A walking robot's knee must lock by itself when the leg swings straight, and open on a light pull. This hook does both, inside the thigh.

From its pivot, a 3 mm dowel across an 11.8 mm slot:
- The shank's toe, 9.6 mm thick, stands with its front face 12 mm ahead and its top 0.5 mm below. It arrives from the front and then pushes forward with up to 1 kN.
- A fixed stop has its top 3.5 mm below and its front face 3.4 mm ahead.
- A 1.5 mm thick link, with a 2 mm pin, pulls up by 2.8 mm at a point 15 mm ahead and 6 mm above. A return spring at its far end pushes it back down.
- The thigh's wall is 18 mm ahead.
- The toe needs 0.3 mm of play, and must not be able to push the hook open.

Two a year.

A kilonewton on so small a hook calls for steel. I mill it from 42CrMo4 bar that is already quenched and tempered, so nothing warps afterwards.

The catching face stands 12.3 mm ahead of the pivot, which gives the play, and overlaps the toe by 1.8 mm. The toe pushes at its top edge, only half a millimetre below the pivot, so the load has almost no arm to turn the hook, and friction on the face outweighs what is left. The link's 2.8 mm on 15 mm turns it by 11° and lifts the face by 2.3 mm, enough to clear.

In front the nose slopes, so an arriving toe lifts the hook and snaps in under it. A heel behind the toe's space rests on the stop and sets the shut position.

The blade is 5 mm thick. Where its arm is thinnest, the eccentric pull makes about 360 MPa, which this steel bears. A boss 11.4 mm long keeps it square in the slot, and a 1.8 mm slit takes the link.

CAD program (FreeCAD, mm):

```python
"""Latch."""

import math
import FreeCAD as App
import Part
from FreeCAD import Vector

TUBE = 25
STOP_TOP = 27
ROOF_X = 3.6
TOE_W = 5
TOE_TOP = 30
LATCH_X, LATCH_Z, LATCH_T, LATCH_BOSS, LATCH_W, LATCH_PIN = 7, 30.5, 5, 5, 11.4, 3
HOOK_DEEP, HOOK_PLAY, LATCH_R = 1.8, 0.3, 1.3
EAR, EAR_R, EAR_SLIT, EAR_FLOOR = (-15, 6), 2.4, 1.8, 3.3  # the link's pin, from the latch's pivot
PLUNGER_PIN = 2


def sin(degrees):
    return math.sin(math.radians(degrees))


def cos(degrees):
    return math.cos(math.radians(degrees))


def polar(radius, degrees):
    return Vector(radius * cos(degrees), radius * sin(degrees), 0)


def arc(centre, radius, start, end):
    points = [centre + polar(radius, angle) for angle in (start, (start + end) / 2, end)]
    return Part.Arc(*points).toShape()


def hole(d, depth, mouth):
    return Part.makeCylinder(d / 2, depth, mouth, Vector(0, 0, -1))


def make_latch():
    """About its pivot, with -x ahead and y up. The pivot lies in line with the toe's push, so that the load can neither lift it nor pull it shut. Milled from quenched and tempered bar.

    The link pulls further out than the greased hook rubs, and so frees a knee that bears 0.8 N m.
    """
    catch, clear, heel = -TOE_W - HOOK_PLAY - LATCH_X, TOE_TOP + LATCH_R - LATCH_Z, STOP_TOP - LATCH_Z
    tip, front, boss, roof = TOE_TOP - HOOK_DEEP - LATCH_Z, EAR[0] - EAR_R, LATCH_BOSS / 2, ROOF_X - LATCH_X
    ear = Vector(EAR[0], EAR[1], 0)
    back = [ear + polar(EAR_R, 68), polar(boss, 68), polar(boss, -60)]
    hook = Part.makePolygon([
        Vector(catch, clear - LATCH_R, 0),
        Vector(catch, tip, 0),
        Vector(catch - 1, tip, 0),
        Vector(front, 0, 0),
        Vector(front, EAR[1], 0),
    ])
    rear = Part.makePolygon(back + [
        Vector(-1, heel, 0),
        Vector(roof, heel, 0),
        Vector(roof, clear - LATCH_R, 0),
    ])
    top = Part.makePolygon([Vector(roof - LATCH_R, clear, 0), Vector(catch + LATCH_R, clear, 0)])
    outline = Part.Wire(
        hook.Edges
        + [arc(ear, EAR_R, 180, 68)]
        + rear.Edges
        + [arc(Vector(roof - LATCH_R, clear - LATCH_R, 0), LATCH_R, 0, 90)]
        + top.Edges
        + [arc(Vector(catch + LATCH_R, clear - LATCH_R, 0), LATCH_R, 90, 180)]
    )
    outline.translate(Vector(0, 0, -LATCH_T / 2))
    latch = Part.Face(outline).extrude(Vector(0, 0, LATCH_T))
    latch = latch.fuse(Part.makeCylinder(boss, LATCH_W, Vector(0, 0, -LATCH_W / 2))).removeSplitter()
    latch = latch.cut(Part.makeBox(2 * TUBE, TUBE, EAR_SLIT, Vector(-TUBE, EAR_FLOOR, -EAR_SLIT / 2)))
    latch = latch.cut(hole(LATCH_PIN + 0.03, LATCH_W, Vector(0, 0, LATCH_W / 2)))
    latch = latch.cut(hole(PLUNGER_PIN, LATCH_T, Vector(EAR[0], EAR[1], LATCH_T / 2)))
    return latch.removeSplitter()


result = make_latch()
Part.show(result)
```
